Three of these cut the grass under a robotic mower. Each swings freely on its own pivot and has to fold back when it meets something hard.

- Pivot: a round shoulder 6 mm across, 84 mm from the cutter's axis. The blade has 1.3 mm of height on it, between a washer above and a 10.5 mm screw head below.
- The tips must sweep a 220 mm circle.
- Speed: 2300 rpm. The motor changes direction from time to time, so that wear is shared.
- It strikes twigs and small stones, and stays wet for days.
- It should carry as little energy as it can.
- The user replaces it, so it must work either way round in plan.
- Three per mower, 90,000 a year.

A swinging blade needs little stiffness, because its own pull holds it straight. So it can be thin: 0.7 mm, which turns freely in the 1.3 mm gap. It weighs about 3 g. At 2300 rpm it pulls with 0.003 × 241² × 0.093 = 16 N and carries about 0.75 J.

The pivot is at radius 84 and the tip at 110, so 26 mm lie outside the hole. Another 9 mm behind it make 35 mm in all, by 18 mm wide. Round the 6.3 mm hole that leaves 5.85 mm of steel to the sides and to the end, and the running stress is only about 2 MPa.

Both long edges are bevelled at 20° down to a 0.1 mm land, so one edge cuts in each direction. Stainless 420 resists rust and hardens to about 52 HRC. At 90,000 a year the blank is stamped, then hardened and ground.

CAD program (CadQuery, mm):

```python
"""Blade. The origin is on the pivot's axis, 84 mm from the cutter's, at the blade's underside; the tip points to +x."""

import math
import cadquery as cq

BLADE, BLADE_EYE, BLADE_BEVEL, BLADE_LAND = (35, 18, 0.7), 9, 20, 0.1
SIDES = (-1, 1)

length, width, thickness = BLADE
run = (thickness - BLADE_LAND) / math.tan(math.radians(BLADE_BEVEL))

blade = (
    cq.Workplane("XY")
    .center(length / 2 - BLADE_EYE, 0)
    .rect(length, width)
    .extrude(thickness)
    .edges("|Z")
    .fillet(1)
    .faces(">Z")
    .workplane(origin=(0, 0, 0))
    .hole(6.3)
)
for side in SIDES:
    bevel = [(side * (width / 2 + run), 2 * BLADE_LAND - thickness), (side * (width / 2 + run), thickness), (side * (width / 2 - run), thickness)]
    blade = blade.cut(cq.Workplane("YZ", origin=(-20, 0, 0)).polyline(bevel).close().extrude(60))

result = blade
```
